Inside a diffusion pump's jet stack, vapour from the middle of the oil pool must reach the top jet without mixing with vapour from the pool's edge. This part keeps the two apart. Heights are from the boiler's floor.

- Oil stands 17 mm deep and must flow in under the part's lower edge.
- A steel bar, 12 mm wide and 3 mm thick, crosses the axis with its top face at 68.5 mm. It can carry the part. The bar is held up against the aluminium outer stage, which stands on the floor.
- The outer stage ends at 184 mm in a 30.3 mm hole, which the part must fill. A cone above limits its height to 186 mm.
- A 6 mm rod runs up the axis, with an 11 mm spring on it below the bar.
- The top jet's throat is 63 mm².
- 250 °C, silicone oil vapour, vacuum. 400 a year.

Stock 30 × 1 mm tube in 6061 aluminium suits the 30.3 mm hole with 0.15 mm a side. It needs only sawing and one pair of milled slots. Aluminium also grows with the outer stage, so the gap at the floor hardly changes with heat.

The tube is 184 mm long and hangs on the bar by the tops of its slots, at 68.5 mm. Its lower edge then hangs 1 mm above the floor, and oil flows in all round. Its upper end stands 1 mm above the hole it fills.

Each slot is 3.3 mm high for the 3 mm bar. Its ends are round, as the cutter leaves them, beyond a 12 mm flat that matches the bar's width.

Where the bar crosses, 616 − 12 × 28 = 280 mm² stays open, over four times the jet's throat.

CAD program (FreeCAD, mm):

```python
"""Fractionating tube. Feeds the top jet from the middle of the boiler, which the oil reaches under its rim once the light ends have boiled off.
The boiler's floor lies at z = 26.5 (HEARTH_Z)."""

import FreeCAD as App
import Part
from FreeCAD import Vector

HEARTH_Z = 26.5
JET_T = 1.5
BELL_TOP = 96.5
CONE_SEAT_Z, CONE_SEAT_H = 206, 4.5  # the 45 degree seat between the stages
LOWER_TOP = CONE_SEAT_Z + CONE_SEAT_H
INNER_D, INNER_WALL, INNER_Z, INNER_TOP, INNER_PLAY = 30, 1, HEARTH_Z + 1, LOWER_TOP + 1, 0.3  # fractionating tube
BAR_W = 12
BAR_T = 3
BAR_Z = BELL_TOP - JET_T - BAR_T


def tube(d, wall, length):
    outer = Part.makeCylinder(d / 2, length)
    return outer.cut(Part.makeCylinder(d / 2 - wall, length))


def slot(x, z, width, height, length):
    y, r = width / 2, height / 2
    wire = Part.Wire([
        Part.LineSegment(Vector(x, -y, z - r), Vector(x, y, z - r)).toShape(),
        Part.Arc(Vector(x, y, z - r), Vector(x, y + r, z), Vector(x, y, z + r)).toShape(),
        Part.LineSegment(Vector(x, y, z + r), Vector(x, -y, z + r)).toShape(),
        Part.Arc(Vector(x, -y, z + r), Vector(x, -y - r, z), Vector(x, -y, z - r)).toShape(),
    ])
    return Part.Face(wire).extrude(Vector(length, 0, 0))


part = tube(INNER_D, INNER_WALL, INNER_TOP - INNER_Z).translated(Vector(0, 0, INNER_Z))
part = part.cut(slot(-INNER_D, BAR_Z + (BAR_T - INNER_PLAY) / 2, BAR_W, BAR_T + INNER_PLAY, 2 * INNER_D))

result = part
Part.show(result)
```
